The stiff half of an upper-arm cuff: it passes the forces of a powered elbow brace to the arm. Heights are from the cuff's middle.

On its outer side, the brace's bar has a flat pad 20 mm wide, from 51 mm below to 37 above, with M4 threads 38 below and 22 above. On its inner side comes 5 mm of padding, and then an arm whose outer half follows two 37 mm radii with centres 14 mm apart, fore and aft.

A padded cloth 85 mm wide is sewn by hand along the rear edge, centred on the middle. Its free end laps 16 mm over the front edge. Clear of it, 23 mm in from that edge, a closing strap 50 mm wide is sewn on, centred 15 mm above. Together they close a ring round the arm, which carries about 100 N fore and aft. It is worn on sweating skin, in dry rooms. Ten a year.

The shape bends in one direction only, so it needs no mould: 3 mm ABS sheet is cut flat with all its holes and bent hot over a simple form. ABS bends cleanly, and sweat doesn't harm it.

The outside follows two 45 mm radii joined by a 14 mm flat, which beds on the bar's pad. With 3 mm of shell and 5 of padding, the inside comes to the arm's 37 mm. The shell wraps 145° and leaves the inner side of the arm to the cloth. It is 96 mm high, 4 mm more than the pad at each end, and its corners are rounded to 12 mm.

The seams are rows of 2.5 mm holes at 8 mm pitch: nine at the rear and six in front. If the front row took the whole 100 N, each hole would carry 17 N.

The part in FreeCAD (millimetres):

```python
"""Upper shell. The origin is on its outer face at half its height, 7 mm below the cuff's middle; x points to the arm, y backward, z to the shoulder."""

import math
import FreeCAD as App
import Part
from FreeCAD import Vector

SPREAD = 7  # the limb is oval: two centres, this far before and behind the bar
SHELL_T, SHELL_CORNER, SHELL_FROM = 3, 12, 125
SHELL_TO = 270
UPPER_R, UPPER_SHELL_Z, UPPER_SCREWS = 45, (-55, 41), (-38, 22)
UPPER_CLOSER_Z = 15
SEAM_HOLE, SEAM_PITCH = 2.5, 8  # the cloth is stitched by hand through holes in the shells
UPPER_CUFF_SEAM, UPPER_CLOSER_SEAM = (134, 0, 9), (241, UPPER_CLOSER_Z, 6)
UPPER_SEAMS = [UPPER_CUFF_SEAM, UPPER_CLOSER_SEAM]
CLEAR = {3: 3.4, 4: 4.5, 5: 5.5}  # clearance holes

UPPER_SHELL_MID = sum(UPPER_SHELL_Z) / 2
WIDTH = UPPER_SHELL_Z[1] - UPPER_SHELL_Z[0]
BACK, FRONT = Vector(UPPER_R, SPREAD, 0), Vector(UPPER_R, -SPREAD, 0)


def polar(r, angle):
    return Vector(r * math.cos(math.radians(angle)), r * math.sin(math.radians(angle)), 0)


def arc(centre, r, start, end):
    return Part.Arc(*[centre + polar(r, a) for a in (start, (start + end) / 2, end)]).toShape()


def side(r):
    """One side of the shell's section, anticlockwise round both centres."""
    return [
        arc(BACK, r, SHELL_FROM, 180),
        Part.makeLine(BACK + polar(r, 180), FRONT + polar(r, 180)),
        arc(FRONT, r, 180, SHELL_TO),
    ]


def corner_cutter(corner, width, thickness):
    """What rounds the corners of an end: x goes through the shell, y towards the end."""
    depth = thickness + corner / 2
    block = Part.makeBox(depth, 2 * corner, width + 2, Vector(-depth / 2, -0.7 * corner, -width / 2 - 1))
    kept = Part.makeBox(depth + 2, 4 * corner, width + 0.02,
                        Vector(-depth / 2 - 1, -3.7 * corner, -width / 2 - 0.01))
    kept = kept.makeFillet(corner, [e for e in kept.Edges if e.BoundBox.XLength > 1])
    return block.cut(kept)


def hole(middle, direction, diameter):
    return Part.makeCylinder(diameter / 2, 20, middle - direction * 10, direction)


# A strip bent along its middle line
outer_r, inner_r = UPPER_R, UPPER_R - SHELL_T
section = Part.Wire([
    *side(outer_r),
    Part.makeLine(FRONT + polar(outer_r, SHELL_TO), FRONT + polar(inner_r, SHELL_TO)),
    *reversed(side(inner_r)),
    Part.makeLine(BACK + polar(inner_r, SHELL_FROM), BACK + polar(outer_r, SHELL_FROM)),
])
shell = Part.Face(section).extrude(Vector(0, 0, WIDTH))
shell.translate(Vector(0, 0, -WIDTH / 2))

# Round corners
middle_r = UPPER_R - SHELL_T / 2
inset = math.degrees(0.3 * SHELL_CORNER / middle_r)
cutter = corner_cutter(SHELL_CORNER, WIDTH, SHELL_T)
for centre, angle, turn in ((BACK, SHELL_FROM + inset, 180), (FRONT, SHELL_TO - inset, 0)):
    place = App.Placement(centre + polar(middle_r, angle), App.Rotation(Vector(0, 0, 1), angle + turn))
    shell = shell.cut(cutter.transformed(place.toMatrix()))

# Screw holes
holes = [hole(Vector(0, 0, z - UPPER_SHELL_MID), Vector(1, 0, 0), CLEAR[4]) for z in UPPER_SCREWS]

# Seam holes, in rows along the limb
for angle, z, count in UPPER_SEAMS:
    centre = BACK if angle < 180 else FRONT
    for k in range(count):
        height = z - UPPER_SHELL_MID + (k - (count - 1) / 2) * SEAM_PITCH
        holes.append(hole(centre + polar(UPPER_R, angle) + Vector(0, 0, height), polar(1, angle), SEAM_HOLE))

result = shell.cut(holes)
Part.show(result)
```
